A BT30 holder stored in a fork must keep its angle, so that the spindle's own keys find its slots again. Distances are from the holder's axis and its groove's middle plane: the slot is 16.1 mm wide, its floor 16.3 mm and the flange's edge 23 mm out, and its round end, toward the tool, has its centre 3.1 mm above the plane in the shortest slots. The fork offers a seat 16 mm wide, round-ended, 6 mm below the plane, with an M5 thread 40 mm out; a spindle key sweeps past as low as 0.8 mm above the plane. Holders slide in thousands of times among chips, and 3,000 of these are fitted a year.

The part wears at its nose and sits on a plain seat, so it is a small separate block: milled from C45, hardened, and held by one M5 screw.

It is 6 mm thick, which fills the seat up to the groove's middle plane and stays under the spindle's key. At 15.9 mm wide it has 0.05 mm a side in the seat. Its back end is rounded about the screw hole to match the seat, so the seat's walls and not the screw take any turning load.

The nose stops 16.8 mm from the axis, 0.5 mm short of the slot's floor. A square nose would strike the slot's round end. The underside is therefore rounded to a 7.95 mm radius about the same centre as the shortest slot, leaving 0.1 mm. This narrows the nose to 14.6 mm, so in longer slots it has up to 0.7 mm a side. The rounding is 8 mm long, so it runs 1.8 mm past the flange's edge.

CAD program (CadQuery, mm):

```python
"""Orientation key.

The origin is on the holder's axis, level with the seat: 6 mm below the groove's middle plane. z points to the taper.
KEY_Z and KEY_ROUND_Z are heights from the groove's middle plane.
"""

import cadquery as cq

KEY_W = 15.9
KEY_T = 6
KEY_NOSE = -16.8
KEY_SCREW = -40
KEY_Z = -6
KEY_ROUND_Z, KEY_ROUND_L = 3.1, 8  # axis and length of the nose's round underside, which suits the shortest slot


key = (
    cq.Workplane("XY")
    .moveTo(-KEY_W / 2, KEY_SCREW)
    .lineTo(-KEY_W / 2, KEY_NOSE)
    .lineTo(KEY_W / 2, KEY_NOSE)
    .lineTo(KEY_W / 2, KEY_SCREW)
    .threePointArc((0, KEY_SCREW - KEY_W / 2), (-KEY_W / 2, KEY_SCREW))
    .close()
    .moveTo(0, KEY_SCREW)
    .circle(5.5 / 2)
    .extrude(KEY_T)
)

nose = cq.Workplane("XZ", origin=(0, KEY_NOSE, 0))
nose_round = nose.center(0, KEY_ROUND_Z - KEY_Z).circle(KEY_W / 2).extrude(KEY_ROUND_L)
key = key.cut(nose.rect(2 * KEY_W, 3 * KEY_T).extrude(KEY_ROUND_L).cut(nose_round))

result = key
```
